Give a freezer's control panel its coloured face: a sheet that lies on a clear film over the steel front, hides the edges of the display opening and shows where to look and press, 2,000 a year. Measured from the panel's centre, the opening to hide is 76 x 50 mm, 5 mm right and 3 mm down; the digits need a clear view of 50 x 20 mm centred 12 mm right, a light bar one of 5 x 38 mm centred 25 mm left and 4 mm down, and the film must flex freely over 13 mm at three buttons 62 mm right, 16 mm apart. A 19 mm key switch with a 26 mm head passes through 116 mm left and 8 mm down, the surrounding frame has an opening of 266 x 62 mm with 12 mm corners, and the face is wiped with detergent or 70 % ethanol.

The clear film below already seals the panel, so this sheet can be cut open wherever light or a finger has to pass. It is adhesive-backed polycarbonate, 0.25 mm thick, coloured and cut on a steel-rule die. How it stands up to ethanol is to be tested.

Digits and light bar get separate windows with 2 mm corners. Between them and the edges of the steel opening at least 5 mm of coloured sheet remains, so those edges stay hidden.

Over the buttons there are 13 mm holes. Left closed, sheet and film together would be 0.4 mm thick instead of the film's 0.15 mm, and stiffness grows with the cube: about 19 times as stiff, if both were alike. The holes also show where to press.

The key switch has a 20 mm hole, which its head covers by 3 mm all round. The outline, 265 x 61 mm with 11.5 mm corners, leaves 0.5 mm to the frame.

The model, in FreeCAD:

```python
"""Overlay."""

import FreeCAD as App
import Part
from FreeCAD import Vector


def grid(us, vs):
    return [(u, v) for u in us for v in vs]


LOCK_D = 19
BEZEL_W = 296
BEZEL_H = 92
BEZEL_RIM = 15
OVERLAY, OVERLAY_R, OVERLAY_T = (BEZEL_W - 2 * BEZEL_RIM - 1, BEZEL_H - 2 * BEZEL_RIM - 1), 11.5, 0.25
FILM_SPAN = 13
KEY_AT, DIGITS_AT, BAR_AT = (-116, -8), (12, 0), (-25, -4)
DIGITS, BAR = (50, 20), (5, 38)
BUTTONS = grid([62], (16, 0, -16))


def rod(d, ends, point=(0, 0)):
    return Part.makeCylinder(d / 2, ends[1] - ends[0], Vector(*point, ends[0]))


def pad(size, radius, ends, centre=(0, 0)):
    corner = Vector(centre[0] - size[0] / 2, centre[1] - size[1] / 2, ends[0])
    box = Part.makeBox(size[0], size[1], ends[1] - ends[0], corner)
    upright = [e for e in box.Edges if abs(e.tangentAt(e.FirstParameter).z) > 0.5]
    return box.makeFillet(radius, upright)


film = (0, OVERLAY_T)
overlay = pad(OVERLAY, OVERLAY_R, film)
overlay = overlay.cut(pad(DIGITS, 2, film, DIGITS_AT))
overlay = overlay.cut(pad(BAR, 2, film, BAR_AT))
for point in BUTTONS:
    overlay = overlay.cut(rod(FILM_SPAN, film, point))
overlay = overlay.cut(rod(LOCK_D + 1, film, KEY_AT))

result = overlay
Part.show(result)
```
